Carries a toy robot's right leg. Datum: floor under the body's middle; x outward, y back, z up.
- Two 5.4 crank pins at z = 66 and 91 circle in step at radius 2, from x = 25.05 to 28.1. A 7.5 washer closes the lower.
- Ankle pin: 2.0 across, along y at x = 29.5, z = 20, between shoe cheeks 12 apart.
- Shin ribs, 1.2 thick, at z = 31.2 and 45.2, grip it 14.1 wide.
- Foot link: plate from x = 22.5 to 24.9. It slides ±0.9 in z, guided here at z = 28 and 39 and kept on by a 2.3 screw. Its lower end holds the shoe's roll, by a pin at x = 21, z = 20.
- Arm fork: 3.2 slot at x = 28.3 to 30.1, driven at y = −7.8, z = 100.
- Torso: pads at x = 32.9, z = 64.4 to 68; a screw post reaches in to x = 30.3 near z = 81.
- Loads: 70 N sideways at the sole (z = 0); 20 N from the cranks.
- 100,000 a year.

The sideways pull decides the section: 70 N × 66 mm down from the pads is 4.6 N m. The link is therefore a channel, a plate 2.7 thick and 14 wide with two flanges out to x = 32.5. At the lower crank hole this gives about 82 MPa. Moist PA6-GF30 bears about 110, and injection moulding puts eye, pegs and flanges in one piece.

The flanges stop 0.4 short of the pads. They duck to x = 29.9 under the screw post, where a middle rib makes up some of the lost stiffness.

The lower crank hole is round, 5.6 across. The upper is a slot 1.0 longer in z, so small errors between the crank centres can't jam the drive.

The ankle eye is 11.6 long, which leaves 0.2 a side between the cheeks, and bored 2.15. At the lower shin rib the edges are notched 1.5 deep, so the shin can't slide along the link. This notch is the weakest spot, a bare plate 14 × 2.7. The ankle pin is a hinge, so the foot link holds the shoe's tilt: 70 N × 20 mm over 8.5 mm is 165 N, and the eye bears as much. At z = 32 the plate then takes 70 N × 12 mm, 165 N × 3 mm from the eye and up to 165 N × 2.7 mm from the foot link's offset pin: 1.8 N m, or about 104 MPa. That is barely under 110, so the first mouldings, moist, must stand the 70 N before release. Pegs of 3.0 and 4.8 guide the foot link, and a finger at the top carries the fork's pin.

CAD program (build123d, mm):

```python
"""Right leg link. The solid's x, y and z are the brief's y, z and x; names in _X, _Y and _Z keep the brief's axes."""

import math
from build123d import *

RIGHT = 1
FAR = 60  # past all that is cut or trimmed with it
ACROSS = Plane.YZ.location  # turns an outline's z along the program's x
RIB = 1.2
DRAFT = 0.7
LEAD = 0.3  # lead-in of the ankle bore
MODULE = 0.5
LAST_PINION = 10
CRANK_TEETH = 40
CRANK_AT = (0, 66)
CLUTCH_AT = (0, CRANK_AT[1] + MODULE * (LAST_PINION + CRANK_TEETH) / 2)
UPPER_AT = (0, 2 * CLUTCH_AT[1] - CRANK_AT[1])
PIN_RUN = 2.15
RUN = 0.2
CRANK_PIN_D = 5.4
FOOT_LINK_X = (22.5, 24.9)
LEG_LINK_X = (25.2, 27.9)
LINK_HALF = 7
LINK_WIDE = 8.5
LINK_PILOT = 1.95
LINK_CHANNEL = 4
LINK_FLANGE = [(32.6, LEG_LINK_X[1]), (37, 32.5), (74, 32.5), (76.6, 29.9), (86.5, 29.9), (88.5, LEG_LINK_X[1])]  # z, x of the edge
LINK_RIB_Z, LINK_RIB_X = (70.5, 86.5), 29.9  # it stiffens the link where the flanges duck under a screw well
GUIDE_PEG, GUIDE_BOSS = (28, 3), (39, 4.8)  # height, diameter
ANKLE_X = 29.5
ANKLE_Z = 20
EYE_R = 3
EYE_HALF = 5.8
SHOULDER_Z = 100
ARM_PIN_Y = -7.8
ARM_PIN_D = 3
FORK_X = (28.3, 30.1)
SHIN_RIBS = [31.2, 45.2]


def polygon(points, radius=0):
    area = sum(a[0] * b[1] - b[0] * a[1] for a, b in zip(points, [*points[1:], points[0]]))
    face = Face(Wire.make_polygon(points if area > 0 else points[::-1]))
    return face.fillet_2d(radius, face.vertices()) if radius else face


def oblong(u0, u1, v0, v1, radius=0):
    return polygon([(u0, v0), (u1, v0), (u1, v1), (u0, v1)], radius)


def disc(d, u=0, v=0):
    return Pos(u, v) * Face(Wire.make_circle(d / 2))


def flipped(points, about=0):
    """The mirror image of a row of points, run the other way."""
    return [(2 * about - u, v) for u, v in points[::-1]]


def rise(face, z0, z1, draft=0):
    """An outline drawn from z0 to z1, narrowing by the draft."""
    way = (0, 0, abs(z1 - z0))
    solid = Solid.extrude_taper(face, way, draft) if draft else Solid.extrude(face, way)
    return Pos(0, 0, z0) * (solid if z1 > z0 else solid.mirror(Plane.XY))


def prism(face, y0, y1, draft=0):
    """An outline in x and z drawn from y0 to y1."""
    return Rot(90, 0, 0) * rise(face, -y0, -y1, draft)


def rod(face, x0, x1, draft=0):
    """An outline in y and z drawn from x0 to x1."""
    return ACROSS * rise(face, x0, x1, draft)


def stud(u, v, d, z0, z1, draft=0):
    """A round boss or hole, d across at z0; it widens toward z1 by the draft."""
    place, length = Plane((u, v, z0), x_dir=(0.6, 0.8, 0), z_dir=(0, 0, z1 - z0)), abs(z1 - z0)
    return Solid.make_cone(d / 2, d / 2 + length * math.tan(math.radians(draft)), length, place) if draft else Solid.make_cylinder(d / 2, length, place)


def post(x, z, d, y0, y1, draft=0):
    """The same along y."""
    return Rot(90, 0, 0) * stud(x, z, d, -y0, -y1, draft)


def handed(right_piece, hand, plane=Plane.YZ):
    return right_piece if hand == RIGHT else right_piece.mirror(plane)


def slot(d, travel, v, upright=True):
    """A slot about the height v for a pin that moves by the travel each way."""
    r = d / 2
    ends = [(0, -travel), (0, travel)] if upright else [(-travel, 0), (travel, 0)]
    middle = oblong(-r, r, -travel, travel) if upright else oblong(-travel, travel, -r, r)
    return Pos(0, v) * middle.fuse(*[disc(d, *end) for end in ends]).face()


def eye_bore():
    """For the ankle's pin, which comes from behind."""
    return post(ANKLE_X, ANKLE_Z, PIN_RUN, -EYE_HALF, EYE_HALF) + post(ANKLE_X, ANKLE_Z, PIN_RUN + 2 * LEAD, EYE_HALF, EYE_HALF - LEAD - 0.1, -45)


hand = RIGHT

(x0, x1), notch, top = LEG_LINK_X, SHIN_RIBS[0], SHOULDER_Z + 3
edge = [(EYE_HALF - 0.3, ANKLE_Z - 1), (EYE_HALF - 0.3, 25), (LINK_WIDE, 27.5), (LINK_WIDE, notch - 0.8), (LINK_HALF, notch - 0.8), (LINK_HALF, notch + 0.8), (LINK_WIDE, notch + 0.8), (LINK_WIDE, 36)]
edge += [(LINK_HALF, 40), (LINK_HALF, UPPER_AT[1] + 4)]
finger = [(0, UPPER_AT[1] + 8), (ARM_PIN_Y + 2, top), (ARM_PIN_Y - 1.6, top), (ARM_PIN_Y - 3, SHOULDER_Z), (-LINK_HALF, UPPER_AT[1] - 5)]
eye = polygon([(x0, ANKLE_Z - EYE_R - 0.07), (ANKLE_X, ANKLE_Z - EYE_R), (ANKLE_X, ANKLE_Z + EYE_R), (x0, ANKLE_Z + EYE_R + 0.07)]).fuse(disc(2 * EYE_R, ANKLE_X, ANKLE_Z)).face()
with BuildPart() as link:
    with BuildSketch(Plane.XY.offset(x0)):
        add(polygon(edge + finger + flipped(edge[:-1]), 0.3))
        add([disc(CRANK_PIN_D + RUN, *CRANK_AT), slot(CRANK_PIN_D + RUN, 0.5, UPPER_AT[1])], mode=Mode.SUBTRACT)
    extrude(amount=x1 - x0)
    add(Plane.YZ.to_local_coords(prism(eye, -FAR, FAR)) & rise(oblong(-EYE_HALF, EYE_HALF, 0, FAR), x0, FAR, DRAFT))
    flange_edge = rod(polygon([(LINK_FLANGE[0][0], x0), *LINK_FLANGE, (LINK_FLANGE[-1][0], x0)]), -FAR, FAR)
    add([rise(oblong(s * LINK_CHANNEL, s * (LINK_HALF - 0.1), 0, top), x1, FAR, DRAFT) & flange_edge for s in (1, -1)])  # against a sideways pull on the leg
    add(rise(oblong(-RIB, RIB, *LINK_RIB_Z), x1, LINK_RIB_X, DRAFT))
    add(stud(ARM_PIN_Y, SHOULDER_Z, ARM_PIN_D + 0.04, x1, FORK_X[1] - 0.1, -DRAFT))
    add([stud(0, *GUIDE_PEG, x0, FOOT_LINK_X[0]), stud(0, *GUIDE_BOSS, x0, FOOT_LINK_X[0] - 0.2)])
    add([stud(0, GUIDE_BOSS[0], LINK_PILOT, 0, FAR), Plane.YZ.to_local_coords(eye_bore())], mode=Mode.SUBTRACT)

result = handed(link.part, hand, Plane.XY)
```
